A dosing pump stands on a GL45 reagent bottle. This part draws it down onto the rim by hand. Heights count upward from the rim.
- Bottle neck: 45 mm thread, 4 mm pitch, on the top 15 mm. A ledge 54 mm across lies 24 mm below the rim and must not be touched.
- The pump ends in a flange 41.8 mm across. The flange and its shoulder are a separate ring, pressed onto the pump from below once this part is in place. The flange's top is at 4.6 mm once the gasket below it is squeezed by 0.4 mm.
- On the flange, a shoulder 36 mm across and 1.8 mm high centres the part.
- The pump body, 40 mm across, begins at 10 mm.
- The part turns while the pump stands still, and stays on the pump when it is lifted off.
- Tightening takes about 1.5 N·m, in wet gloves.
- Splashes of ethanol, salt solutions, dilute acids and bases; 10 to 40 °C.
- 3,000 a year.

This is a screw cap with a hole in its roof, so it can pull on the pump's flange and still turn round it. I mould it in PP, which stands the splashes, and the thread comes off an unscrewing core.

The hole is 36.5 mm across. That leaves about 0.3 mm a side round the 36 mm shoulder, and the roof still overlaps the flange by 2.6 mm all round. The roof is 2.5 mm thick, and 4 mm beside the hole, where the flange pushes up.

The thread runs from 5 to 20 mm above the foot. Below it the bore opens to 45.6 mm, which guides the cap onto the neck. The foot stops about 4.6 mm above the bottle's ledge, so the gasket is squeezed first.

Seventy-two ribs round the foot give wet gloves a hold: 1,500 N·mm / 28 mm = 54 N at the fingers.

The part in CadQuery (millimetres):

```python
"""Collar. GL45 cap.

Heights count from its foot, 19.4 mm below the bottle's rim; only COLLAR_Z (the foot) and RING_Z (the flange's underside) count from the bench.
"""

import cadquery as cq

COLLAR_Z = 223
RING_Z = 244
GL45_D = 45
COLLAR_D, COLLAR_H, COLLAR_BORE, COLLAR_RIBS, COLLAR_LEAD_IN = 54, 26.5, 36.5, 72, 5
RING_FLANGE = 3


def turned(*profile):
    """A solid of revolution about z."""
    return cq.Workplane("XZ").polyline(profile).close().revolve(360, (0, 0, 0), (0, 1, 0))


r, ceiling, bore = COLLAR_D / 2, RING_Z + RING_FLANGE - COLLAR_Z, COLLAR_BORE / 2
body = turned((GL45_D / 2 + 0.3, 0), (r, 0), (r - 0.3, COLLAR_H), (21.5, COLLAR_H), (20.5, COLLAR_H + 1.5), (bore, COLLAR_H + 1.5),
              (bore + 0.05, ceiling), (GL45_D / 2 - 0.05, ceiling), (GL45_D / 2, ceiling - 4), (GL45_D / 2, COLLAR_LEAD_IN))
body = (
    body.edges("%CIRCLE")
    .filter(lambda e: abs(e.Center().z - COLLAR_H) < 0.1)
    .sort(lambda e: e.Length())[-1]
    .fillet(2.5)
)
ribs = cq.Workplane("XY").polarArray(r, 0, 360, COLLAR_RIBS).rect(2.2, 1.3).extrude(6, taper=2)

result = body.union(ribs)
```
